The belt and cable spaces in a robot's upper arm are closed by a teardrop-shaped cast cover on each side. This is the seal under each cover. Origin at the centre of the large end, x forward, z up.
- Cover and arm share one edge: R92 about the origin and R53 about (−47.6, −198.1), joined by tangents.
- The arm's rim is 6 mm wide inside that edge.
- Six M4 screws stand on posts at (22, 80), (77, −31), (26, −143), (−57, −240.5), (−88, −119) and (−83, 3).
- The cover sits 0.5 mm off the arm when tight.
- It must stand oil, coolant mist and repeated opening. Needed: 600 a year.

I cut it from 0.6 mm NBR sheet by laser. The rubber stands oil, and the 0.1 mm of squeeze is enough on two milled faces.

The outside follows the shared edge exactly, so no groove is left to collect chips. The band is 6 mm wide, the same as the arm's rim, so all of it is supported.

The screws stand further in than the band; the one at (22, 80) is 9 mm from the edge. Each therefore gets an eye of 11.6 mm with a 4.5 mm hole, joined to the band. The eyes hold the thin ring in shape while the cover is put on, and put the same thickness under the bosses as under the rim. Flipped over, the same piece fits the other side.

The model, in FreeCAD:

```python
"""Arm cover gasket, lying flat on z = 0. Here x is forward, y is the brief's z, and the centre of the large end is at (0, 400)."""

import math
import FreeCAD as App
import Part
from FreeCAD import Vector

UPPER_ARM = 400
Z = Vector(0, 0, 1)
GASKET_SHEET = 0.6
CLEAR = {4: 4.5}
PITCH = 5
J3_WHEEL, J3_PINION = 30, 25  # teeth
BELT = dict(J3=545)


def centre_distance(length, wheel, pinion):
    free = length - PITCH * (wheel + pinion) / 2
    return (free + math.sqrt(free ** 2 - 8 * (PITCH * (wheel - pinion) / math.tau) ** 2)) / 4


J3_CENTRES = centre_distance(BELT["J3"], J3_WHEEL, J3_PINION)


def polar(radius, angle):
    return radius * math.cos(math.radians(angle)), radius * math.sin(math.radians(angle))


def outline(circles, inset=0):
    """The face bounded by arcs (u, v, radius) and their tangents, anticlockwise."""
    circles = [(Vector(u, v, 0), r - inset) for u, v, r in circles]
    normals = []
    for (a, ra), (b, rb) in zip(circles, circles[1:] + circles[:1]):
        along, lean = (b - a).normalize(), (ra - rb) / (b - a).Length
        normals.append(along * lean + along.cross(Z) * math.sqrt(1 - lean ** 2))
    rim = []
    for k, (centre, r) in enumerate(circles):
        onward, onward_r = circles[(k + 1) % len(circles)]
        first = math.atan2(normals[k - 1].y, normals[k - 1].x)
        last = math.atan2(normals[k].y, normals[k].x)
        middle = first + (last - first) % math.tau / 2
        start, end = centre + normals[k] * r, onward + normals[k] * onward_r
        rim.append(Part.Arc(centre + normals[k - 1] * r,
                            centre + Vector(math.cos(middle), math.sin(middle), 0) * r,
                            start).toShape())
        rim.append(Part.LineSegment(start, end).toShape())
    return Part.Face(Part.Wire(rim))


ARM_WALL = 7
J3_BELT_ANGLE = 13.5
J3_MOTOR = (-polar(J3_CENTRES, J3_BELT_ANGLE)[1], UPPER_ARM - polar(J3_CENTRES, J3_BELT_ANGLE)[0])
TEARDROP = [(0, UPPER_ARM, 92), (*J3_MOTOR, 53)]
TEARDROP_SCREWS = [(22, 480), (77, 369), (26, 257), (-57, 159.5), (-88, 281), (-83, 403)]

sheet = Z * GASKET_SHEET
edge = outline(TEARDROP).extrude(sheet)
opening = outline(TEARDROP, ARM_WALL - 1).extrude(sheet)

# The opening leaves a round eye of material about each screw
eyes = [Part.makeCylinder(5.8, GASKET_SHEET, Vector(x, y, 0)) for x, y in TEARDROP_SCREWS]
holes = [Part.makeCylinder(CLEAR[4] / 2, GASKET_SHEET + 2, Vector(x, y, -1)) for x, y in TEARDROP_SCREWS]

result = edge.cut(opening.cut(eyes)).cut(holes)
Part.show(result)
```
